A steered drive unit turns ±90°, with hard stops at ±95°, and needs the large gear on its neck. All sizes are from the steering axis.

- The gearbox neck is 219.9 mm in diameter. The gear is clamped between the gearbox flange and a slewing ring, which stand 25 mm apart, by eight M10 screws on a 254 mm circle, half a step off the x axis.
- A steel pinion, module 4, 18 teeth, 20°, drives it at a centre distance of 220 mm, from the nose side. An encoder pinion of the same size meshes 90° away.
- Torque is 760 N·m, 1,500 at peak.
- A stop lug hangs under the gear, at 45° on the side away from both pinions. Its two M12 screws lie 161 mm out and 28 mm to each side.
- Backlash about 0.6 mm, half of it from each gear's teeth. The gear runs greased inside the truck's nose; 100 a year.

The centre distance fixes the tooth count: 2 x 220 / 4 - 18 = 92 teeth, with a pitch diameter of 368 mm. At 1,500 N·m the tooth force is 1,500 / 0.184 = 8.2 kN. Over 25 mm of face width that is about 185 MPa at the root by Lewis's formula, well within 42CrMo4.

The two pinions use some 280° of the rim between them, so I hob the full circle rather than a segment. The teeth are cut 0.3 mm thin, which gives half of the backlash; the pinion's teeth give the rest.

The bore is 220 mm and centres the gear on the neck with 0.1 mm of play. Eight 11 mm holes let the clamping screws through. The lug's two M12 threads are cut through the full 25 mm. Their outer edge lies at a radius of 169 mm and the tooth root at 179, so about 10 mm of rim stays behind the teeth.

CAD program (CadQuery, mm):

```python
"""Ring gear."""

import math
import cadquery as cq

GEAR_T = 25
MODULE = 4
RING_TEETH = 92
BACKLASH = 0.3
NECK_D = 220
RING_PCD = 254
LUG_ANGLE = -45
CLEAR = {3: 3.4, 4: 4.5, 5: 5.5, 6: 6.6, 8: 9, 10: 11, 12: 13.5, 16: 17.5, 20: 22}


def turn(x, y, a):
    """The point turned about the origin by a radians."""
    return cq.Vector(x * math.cos(a) - y * math.sin(a), x * math.sin(a) + y * math.cos(a))


LUG_SCREWS = [turn(161, y, math.radians(LUG_ANGLE)).toTuple()[:2] for y in (-28, 28)]


def teeth(count):
    """The outline of a hobbed gear, with a gap on +x: what the hob's flank and tip radius leave."""
    pitch_r, tip, angle = MODULE * count / 2, 0.2 * MODULE, math.radians(20)
    width, low = math.pi * MODULE / 4 + BACKLASH / 2, tip - 1.25 * MODULE

    def cut(x, y, normal):
        roll = x + y / math.tan(normal)
        return turn(pitch_r + y, x - roll, roll / pitch_r)

    heel = width + low * math.tan(angle) - tip / math.cos(angle)
    root = [cut(heel + tip * math.cos(a), low - tip * math.sin(a), a) for a in map(math.radians, (90, 60, 40, 28, 22))]
    top = math.sqrt((pitch_r + MODULE) ** 2 - (pitch_r * math.cos(angle)) ** 2) * math.sin(angle) - pitch_r * math.sin(angle) ** 2
    flank = [cut(width + y * math.tan(angle), y, angle) for y in (-0.8 * MODULE, -0.4 * MODULE, 0, top / 2, top)]
    root = [p for p in root if p.Length < flank[0].Length - 0.05]
    side = root + flank
    back = [cq.Vector(p.x, -p.y) for p in side]
    step = 360 / count
    gap = [
        cq.Edge.makeSpline(back[::-1]),
        cq.Edge.makeThreePointArc(back[0], cq.Vector(root[0].Length, 0), side[0]),
        cq.Edge.makeSpline(side),
        cq.Edge.makeLine(side[-1], turn(back[-1].x, back[-1].y, math.radians(step))),
    ]
    return cq.Wire.assembleEdges(
        [e.rotate(cq.Vector(0, 0, 0), cq.Vector(0, 0, 1), k * step) for k in range(count) for e in gap]
    )


def circle(pcd, count, at=(0, 0)):
    """Evenly spaced points, half a step off the x axis."""
    return [(at[0] + pcd / 2 * math.cos(a), at[1] + pcd / 2 * math.sin(a)) for a in (math.tau * (k + 0.5) / count for k in range(count))]


def make_ring_gear():
    return (
        cq.Workplane("XY")
        .newObject([teeth(RING_TEETH)])
        .toPending()
        .pushPoints([(0, 0)])
        .circle(NECK_D / 2)
        .pushPoints(circle(RING_PCD, 8))
        .circle(CLEAR[10] / 2)
        .pushPoints(LUG_SCREWS)
        .circle(12 / 2)
        .extrude(GEAR_T)
    )


result = make_ring_gear()
```
